The servo of a robot gripper sits in an open-topped metal case that must be closed against greenhouse mist, yet opened for service. The case's rim is 76 x 62 mm outside with 3.5 mm corners, carries a 1 mm rubber gasket to be squeezed to 0.8 mm, and has six M3 threads, 7.5 mm deep, at 0 and ±30 mm across and 27.75 mm before and behind its centre. Nothing presses on the closure but its gasket and an occasional hand; 300 are needed a year.

A flat sheet does this job, because the case already provides depth, rim and threads. I take 5052-H32, 1.5 mm thick, about 19 g.

The outline follows the case's rim, so no edge stands out to catch leaves. The screws are 30 mm apart along each long side, a short span for sheet of this thickness to press the gasket over. Along the short sides they are 55.5 mm apart, and there the lid wouldn't hold solid rubber down to 0.8 mm. Squeezed by a fifth, this pushes back with about 1 MPa, or 5 N/mm on the two 2.5 mm walls together. A steady load of that size would bow the 76 mm wide sheet by 0.4 mm, but the rubber's push fades as the sheet lifts, and the two settle at 0.4 x 0.2 / (0.4 + 0.2) = 0.13 mm. Halfway between the screws the rubber would still touch, but be squeezed only to 0.93 mm, which would leave little in hand against mist once it has set or where it is thin. So I ask the gasket's designer for closed-cell EPDM foam, 1 mm thick, which pushes back with about 0.05 MPa and bows the lid by 0.02 mm. The screws are turned only until the foam is down to 0.8 mm, 0.4 of a turn after the lid touches it, and held with thread locker. The lid is drawn at that height above the rim. The 3.4 mm holes leave the M3 screws some play, since nothing needs locating. An M3 x 8 button screw passes 2.3 mm of lid and gasket and has 5.7 mm left for thread.

Laser cutting makes outline and holes in one go without a tool. Tumbling then takes off the burr, which could otherwise cut the foam.

CAD program (CadQuery, mm):

```python
"""Gripper lid, drawn where it sits on the gripper: +y is up, its underside is at y = 20.8 and its centre at x = 0, z = 93."""

import cadquery as cq

CLEAR = {2.5: 2.9, 3: 3.4, 4: 4.5, 6: 6.6, 8: 9}
MOUNT_FRONT = 62
CASE_W = 76
CASE_TOP = 20
CASE_FRONT = 124
LID_T = 1.5
CASE_CORNER = 3.5
CASE_POST = 6.5
LID_SEATED = 0.8  # the foam gasket, 1 thick when free


def level(y):
    """A level plane at this height, with (x, z) as its coordinates; its normal points down."""
    return cq.Workplane("XZ", origin=(0, y, 0))


LID_SCREWS = [(x, z) for x in (-30, 0, 30) for z in (MOUNT_FRONT + CASE_POST / 2, CASE_FRONT - CASE_POST / 2)]


lid = (
    level(CASE_TOP + LID_SEATED)
    .moveTo(0, (MOUNT_FRONT + CASE_FRONT) / 2)
    .rect(CASE_W, CASE_FRONT - MOUNT_FRONT)
    .extrude(-LID_T)
    .edges("|Y")
    .fillet(CASE_CORNER)
    .pushPoints(LID_SCREWS)
    .hole(CLEAR[3])
)

result = lid
```
